A toothed belt, 75 mm wide, runs on a pulley whose teeth are 77 mm long, and a ring at each end must keep it there. The ring sits on a 45 mm ground journal, between the end face of the teeth, 38.5 mm from the pulley's middle, and the inner ring of a ball bearing that starts at 43 mm. The teeth reach 49.8 mm in diameter and the belt's back 53.3 mm; the bearing's inner ring is 54.6 mm across, and its standing outer ring must not be touched. Dry indoor use at up to 1,875 rpm, with only light side pressure from the belt; 2,000 rings a year.

The outside diameter has a narrow range: above the belt's back at 53.3 mm and below the bearing's inner ring at 54.6. I take 54 mm. The thickness is the 4.5 mm between teeth and bearing, and the pressed-on bearing holds the ring there, so the bore can be an easy 45.1 mm.

From 50.5 mm outward each face falls back by 0.5 mm, which leads a wandering belt in instead of presenting a sharp edge. Both faces have this flare, so the ring cannot be fitted the wrong way round. It is turned from stainless 303, which cuts freely and needs no plating that could wear off against the belt.

The model, in FreeCAD:

```python
"""Pulley flange. Both faces flare, so that it leads the belt in whichever way round it is fitted.

One face lies on z = 0, which is not the pulley's middle; the axis is the pulley's.
"""

import FreeCAD as App
import Part
from FreeCAD import Vector

EDGE = 0.5  # broken edges and lead-ins
HUB_D = 45
FLANGE_D, FLANGE_L, FLANGE_BORE, FLANGE_FLAT_D = 54, 4.5, HUB_D + 0.1, 50.5
RING_EDGE = 0.3

half = [(FLANGE_BORE / 2, RING_EDGE), (FLANGE_BORE / 2 + RING_EDGE, 0), (FLANGE_FLAT_D / 2, 0), (FLANGE_D / 2, EDGE)]
outline = half + [(r, FLANGE_L - z) for r, z in half[::-1]]
points = [Vector(r, 0, z) for r, z in outline]
profile = Part.Face(Part.makePolygon(points + points[:1]))
flange = profile.revolve(Vector(0, 0, 0), Vector(0, 0, 1), 360)

result = flange
Part.show(result)
```
